On each side of a small aircraft's nose wheel, something has to keep the wheel in the middle of its fork while it spins at up to 5,000 rpm on a fixed 5 mm axle, in dust and wet, with side loads of about 10 N. The fork is 38 mm wide inside and the nylon hub 20 mm, and the wheel needs a little free play; one face of the hub has a 10 mm counterbore round the axle, and lightening holes begin 6.8 mm from the axle's centre. Each aircraft takes two, so 24 a year.

The gap is 9 mm a side. I make the ring 8.8 mm long, which leaves 0.4 mm of play in all, so the wheel spins freely but cannot wander.

The hub rubs on the ring's face, so the material is acetal: it slides on nylon without grease and does not corrode. It is turned from rod, drilled and parted off in one clamping.

The outside diameter has to exceed the hub's 10 mm counterbore, or the ring would sink into it and the play would grow. At 16 mm it covers the whole ring of hub between the counterbore and the lightening holes. The bore is 5.1 mm, an easy fit on the axle. The outer edges are broken by 0.3 mm.

The part in CadQuery (millimetres):

```python
"""Wheel spacer."""

import cadquery as cq

WHEEL_W = 20
AXLE_D = 5
WHEEL_PLAY = 0.2
FORK_W = 50
FORK_T = 6
SPACER_D = 16
SPACER_L = (FORK_W - WHEEL_W) / 2 - FORK_T - WHEEL_PLAY

spacer = (
    cq.Workplane("XY")
    .circle(SPACER_D / 2)
    .extrude(SPACER_L)
    .edges("%CIRCLE")
    .chamfer(0.3)
    .faces(">Z")
    .workplane(origin=(0, 0, SPACER_L))
    .hole(AXLE_D + 0.1)
)

result = spacer
```
